This is the right half of the bumper round the socket face of a portable power board, used outdoors from -20 to +40 °C; 2,000 are needed a year. Taking the floor at the middle of the body's flat front face as datum, it joins that face along an outline 630 mm wide from 6 to 876 mm high with 40 mm corners, meets its mirror half at mid-width, and clears fittings that reach 262 mm sideways, lie 100 to 790 mm high and stand 106 mm forward when shut. It stands on the floor at a point 215 mm out and 97 mm forward and carries 250 N there, takes half of that from a second board's foot directly above, and backs up the socket wall, behind which a steel plate ending 278 mm out pushes forward with up to 400 N when a plug is drawn.

A bumper this large that must be light and tough suits a hollow rotational moulding in HDPE, with 5 mm walls and generous radii. It stands 131 mm forward, 25 mm beyond the longest fitting.

The recess narrows from 574 × 814 mm at the mouth to 544 × 742 mm at the body, counted over both halves. The rim's side is thus 28 mm wide in front and 43 mm at the joint. There it starts 272 mm out and overlaps the steel plate's edge by 6 mm, so this side of the plate pushes on the rim.

A groove runs up the side and over the top. As a C-shaped half, the piece can leave its mould sideways in spite of groove and recess. Its ends are moulded 2 mm long and faced back past their rounded edges, which gives full walls for a butt weld to the other half. The foot drops 6 mm below the body's outline, and a 4 mm hole through its sole vents and drains the hollow.

The part in CadQuery (millimetres):

```python
"""Right front rim. The front rim takes in a whole groove, and is parted in the middle to leave its moulds sideways.

The origin lies on the floor at mid-width, 84 behind the body's front face (y = -84); the rim stands forward toward -y.
"""

import cadquery as cq
from math import atan, degrees, hypot, radians, tan

WIDTH = 630
DEPTH = 430
SHELL_H = 870
FOOT_H, FOOT_L, FOOT_W, FOOT_R, FOOT_X, FOOT_Y, FOOT_TAPER = 6, 100, 54, 18, 215, 181, 30  # low soles, close under the rims' edges
FOOT_EDGE, FOOT_ROOT, VENT_D = 6, 3, 4  # a hole in each sole vents and drains the hollow rim
MID, TOP = FOOT_H + SHELL_H / 2, FOOT_H + SHELL_H
RIM_WALL = 5
CORNER_R, EDGE_R, RIM, RIM_R, MOUTH_R, FLOOR_R = 40, 12, 28, 10, 12, 8
SEAM_R = 2  # the rounded edges at which rims meet the body are the grooves of their welds
FILL_R = 1.5  # the melt fills the corners inside these edges
MOUTH = (WIDTH - 2 * RIM, SHELL_H - 2 * RIM)
FRONT_Y, FRONT_FLOOR = -84, (544, 742)
GROOVE_Y, GROOVE_W, GROOVE_FLOOR, GROOVE_DEEP, GROOVE_END, GROOVE_R = 130, 68, 48, 9, 104, 10


def rounded_rect(width, height, radius):
    return cq.Sketch().rect(width, height).vertices().fillet(radius)


def beyond(origin, normal):
    """A block that takes away all that lies past a plane."""
    size = 4 * WIDTH
    return cq.Workplane(cq.Plane(origin=origin, normal=normal)).rect(size, size).extrude(size)


def sharp_edges(part, convex):
    """The outside or the inside edges at which two faces meet at an angle."""
    solid, found = part.val(), []
    for edge in solid.Edges():
        middle = edge.positionAt(0.5)
        faces = edge.ancestors(solid, "Face").Faces()
        first, second = (face.normalAt(middle).normalized() for face in (faces[0], faces[-1]))
        if degrees(first.getAngle(second)) > 15:
            # A step out of one face and into the other stays in the material only at an inside edge
            if solid.isInside(middle + (first - second) * 0.1) != convex:
                found.append(edge)
    return found


def set_back(inset, slope):
    """How far the edge of a sloping wall moves across when all faces move in by inset."""
    return inset * (hypot(1, slope) - slope)


def blend(part, inset, inside=FLOOR_R, outside=RIM_R):
    """Rounds all sharp edges of the part."""
    part = part.newObject(sharp_edges(part, convex=False)).fillet(inside + inset)
    return part.newObject(sharp_edges(part, convex=True)).fillet(outside - inset)


def groove_form(inset):
    """One groove: up a side, over the top and down the other side, with rounded ends."""
    x, top, deep, start = WIDTH / 2, TOP, GROOVE_DEEP + inset, GROOVE_END + GROOVE_FLOOR / 2
    flare = (GROOVE_W - GROOVE_FLOOR) / 2 / GROOVE_DEEP
    floor = GROOVE_FLOOR / 2 + set_back(inset, flare)
    lip = floor + (deep + 1) * flare
    path = (
        cq.Workplane("XZ")
        .moveTo(x, start)
        .lineTo(x, top - CORNER_R)
        .tangentArcPoint((x - CORNER_R, top), relative=False)
        .lineTo(-x + CORNER_R, top)
        .tangentArcPoint((-x, top - CORNER_R), relative=False)
        .lineTo(-x, start)
    )
    form = (
        cq.Workplane("XY", origin=(0, 0, start))
        .polyline([(x + 1, -lip), (x + 1, lip), (x - deep, floor), (x - deep, -floor)])
        .close()
        .sweep(path)
    )
    for side in (-1, 1):
        end = (
            cq.Workplane(cq.Plane((side * (x + 1), 0, start), (0, -side, 0), (-side, 0, 0)))
            .placeSketch(rounded_rect(2 * lip, 2 * lip, GROOVE_R + lip - GROOVE_FLOOR / 2))
            .extrude(deep + 1, taper=degrees(atan(flare)))
            .cut(beyond((0, 0, start), (0, 0, 1)))
        )
        form = form.union(end)
    return form


def shell_form(inset):
    """The grooved outside that body and rims share."""
    form = (
        cq.Workplane("XY", origin=(0, 0, MID))
        .box(WIDTH - 2 * inset, DEPTH - 2 * inset, SHELL_H - 2 * inset)
        .edges("|Y")
        .fillet(CORNER_R - inset)
        .faces("|Y")
        .edges()
        .fillet(EDGE_R - inset)
        .cut(groove_form(inset).translate((0, -GROOVE_Y, 0)))
    )
    return blend(form, inset)


def rim_form(inset=0):
    """The solid that the rim's mould encloses; with inset = RIM_WALL, the room inside the skin."""
    front, seat = inset - DEPTH / 2, FRONT_Y - inset
    slopes = [(a - b) / (DEPTH - 2 * abs(FRONT_Y)) for a, b in zip(MOUTH, FRONT_FLOOR)]
    foot = 2 * set_back(inset, tan(radians(FOOT_TAPER)))
    sole = (
        cq.Workplane(cq.Plane((FOOT_X, -FOOT_Y, FOOT_H + FOOT_ROOT + inset), (1, 0, 0), (0, 0, -1)))
        .placeSketch(rounded_rect(FOOT_L - foot, FOOT_W - foot, FOOT_R - foot / 2))
        .extrude(FOOT_H + FOOT_ROOT, taper=FOOT_TAPER)
    )
    form = blend(shell_form(inset).union(sole), inset, FOOT_ROOT, FOOT_EDGE)
    form = form.cut(beyond((0, seat, 0), (0, 1, 0)))
    # The recess
    mouth, floor = (
        rounded_rect(*[v + 2 * set_back(inset, lean * slope) for v, slope in zip(size, slopes)], MOUTH_R + inset)
        for size, lean in ((MOUTH, 1), (FRONT_FLOOR, -1))
    )
    recess = (
        cq.Workplane("XZ", origin=(0, seat, MID))
        .placeSketch(floor, mouth.moved(cq.Location(cq.Vector(0, 0, seat - front))))
        .loft(ruled=True)
    )
    form = form.cut(recess)
    form = form.newObject(form.faces("<Y").val().innerWires()[0].Edges()).fillet(RIM_R - inset)
    if inset:
        # The room stops short of the middle, behind an end wall
        form = form.cut(beyond((inset - SEAM_R, 0, 0), (-1, 0, 0)))
    return form.newObject(sharp_edges(form, convex=True)).fillet(FILL_R if inset else SEAM_R)


vent = cq.Workplane("XY", origin=(FOOT_X, -FOOT_Y, 0)).circle(VENT_D / 2).extrude(RIM_WALL + 1)

result = (
    rim_form()
    # The ends are faced down for the butt weld between the halves
    .cut(beyond((0, 0, 0), (-1, 0, 0)))
    .cut(rim_form(RIM_WALL))
    .cut(vent)
)
```
